Design the lit middle cover of a prize crane's grabber. Height 0 is the line of lamps; positions are from the vertical axis.
- Below: an eight-sided bowl, 142 mm across flats, rim at −7.5 mm. Its lip rises 2.5 mm inside the band, 137.7 mm across flats.
- Above: a round ring, foot at +18 mm, bore 111.8 mm, to be centred.
- Six 8 mm lenses with 9 mm flanges, fitted from inside: two on each of the three front faces, 26 mm apart.
- The lamps' circuit board: top at −1 mm, screws 24 mm left and right and 54.5 mm forward.
- Arms 15 mm wide swing through the left and right faces, up to 8 mm above the lamps.
- A 9 mm cord socket at the rear, 18 mm left and 1 mm up.
- M2 threads in the frame behind the left and right faces, 19 mm forward, height 0.

Yearly need: 8,000. Indoor use.

The bowl's eight sides continue upward, so every lens, socket and screw gets a flat face. The band is moulded in ABS with walls of about 2 mm, then painted.

The mould opens along the axis. The upright face, 15 mm high, leans in by 0.3 mm so that it releases. The lens, socket and screw holes point in six directions, and slides for them would make the tool costly. They are drilled in a jig instead.

The arm slots can be moulded, because they run out at the lower edge and widen toward it. They are 22 mm wide at the top, which leaves 3.5 mm on each side of an arm.

Above the upright face the band slopes in to meet the ring. A round lip, 110.4 mm across and 2.5 mm high, centres the ring with play. Two bosses hang from the roof of the band to −1 mm and take tapping screws for the board, which so comes out from below.

The model, in CadQuery:

```python
"""Lamp band."""

import math
import cadquery as cq

CLEAR = {2: 2.4, 3: 3.4, 4: 4.5, 6: 6.6, 8: 8.4}  # clearance holes by thread
PILOT = 2.3  # for 2.9 tapping screws
WALL = 2
RING_FOOT = 18
LIP_R = 55.2
LIP_H = 2.5
SEAM_Z, BAND_R = -7.5, 71  # octagon, half across flats
BAND_ROWS = [(SEAM_Z, BAND_R), (7.5, 70.7), (16.5, 65), (RING_FOOT, 62.5)]
BAND_ROOM = [(SEAM_Z, 69), (6.9, 68.7), (14.9, 63.6), (RING_FOOT - WALL, 61.8)]
SLOT_W = 22
SLOT_TOP = 15
LAMP_D, LAMP_PITCH, LAMP_TURNS = 8, 26, (-45, 0, 45)
LAMP_SEAT = 68.7  # inside of the band
BAND_SCREW_Y, BAND_WALL_LEAN = -19, math.atan2(BAND_R - BAND_ROWS[1][1], BAND_ROWS[1][0] - SEAM_Z)
CORD_ENTRY_X, CORD_ENTRY_Z = -18, 1
SOCKET_HOLE = 9.1
PIVOT_X = 55
LAMP_BOARD_TOP = -1
LAMP_BOARD_SCREWS = [(-24, -54.5), (24, -54.5)]


def octagon_body(rows):
    """A faceted body through rows of height and half width across flats."""
    sections = [
        cq.Sketch()
        .regularPolygon(half / math.cos(math.pi / 8), 8, 22.5)
        .vertices()
        .fillet(half - 58)
        .reset()
        .moved(cq.Location(cq.Vector(0, 0, z)))
        for z, half in rows
    ]
    return cq.Workplane("XY").placeSketch(*sections).loft(ruled=True)


def band_radius(z):
    """Half across the flats of its upright face."""
    return BAND_R - (z - SEAM_Z) * math.tan(BAND_WALL_LEAN)


CORD_ENTRY = cq.Plane(
    origin=(CORD_ENTRY_X, band_radius(CORD_ENTRY_Z), CORD_ENTRY_Z),
    xDir=(1, 0, 0),
    normal=(0, math.cos(BAND_WALL_LEAN), math.sin(BAND_WALL_LEAN)),
)


def arm_slots(closed_at, open_at):
    """The slots for the arms, which widen toward the seam."""
    wide = SLOT_W / 2 + 0.02 * abs(open_at - closed_at)
    section = (
        cq.Sketch()
        .polygon([
            (-wide, open_at),
            (wide, open_at),
            (SLOT_W / 2, closed_at),
            (-SLOT_W / 2, closed_at),
            (-wide, open_at),
        ])
        .vertices(">Y")
        .fillet(2)
        .reset()
    )
    return (
        cq.Workplane("YZ", origin=(PIVOT_X + 3, 0, 0))
        .placeSketch(section)
        .extrude(20)
        .mirror("YZ", union=True)
    )


def band_body():
    lip = cq.Workplane("XY", origin=(0, 0, RING_FOOT)).circle(LIP_R).extrude(LIP_H)
    return octagon_body(BAND_ROWS).union(lip)


def band_blank():
    boss_h = RING_FOOT - WALL - LAMP_BOARD_TOP
    opening = cq.Solid.makeCone(
        LIP_R - WALL + 0.1, LIP_R - WALL, WALL + LIP_H, cq.Vector(0, 0, RING_FOOT - WALL)
    )
    band = (
        band_body()
        .cut(octagon_body(BAND_ROOM))
        .cut(opening)
        .cut(arm_slots(SLOT_TOP, SEAM_Z - 1))
    )
    for x, y in LAMP_BOARD_SCREWS:  # bosses for the lamp board
        foot = cq.Vector(x, y, LAMP_BOARD_TOP)
        band = band.union(cq.Solid.makeCone(2.9, 3.15, boss_h, foot))
        band = band.cut(cq.Solid.makeCone(PILOT / 2 + 0.05, PILOT / 2 - 0.1, boss_h - 3, foot))
    return band


band = band_blank()

lamp_holes = (
    cq.Workplane("XZ", origin=(0, -LAMP_SEAT, 0))
    .pushPoints([(-LAMP_PITCH / 2, 0), (LAMP_PITCH / 2, 0)])
    .circle(LAMP_D / 2)
    .extrude(4, both=True)
)
for turn in LAMP_TURNS:
    band = band.cut(lamp_holes.rotate((0, 0, 0), (0, 0, 1), turn))

band = band.cut(cq.Workplane(CORD_ENTRY).circle(SOCKET_HOLE / 2).extrude(4, both=True))

for way in (1, -1):
    band = band.cut(
        cq.Workplane("YZ", origin=(way * band_radius(-2), BAND_SCREW_Y, 0))
        .circle(CLEAR[2] / 2)
        .extrude(4, both=True)
    )

result = band
```
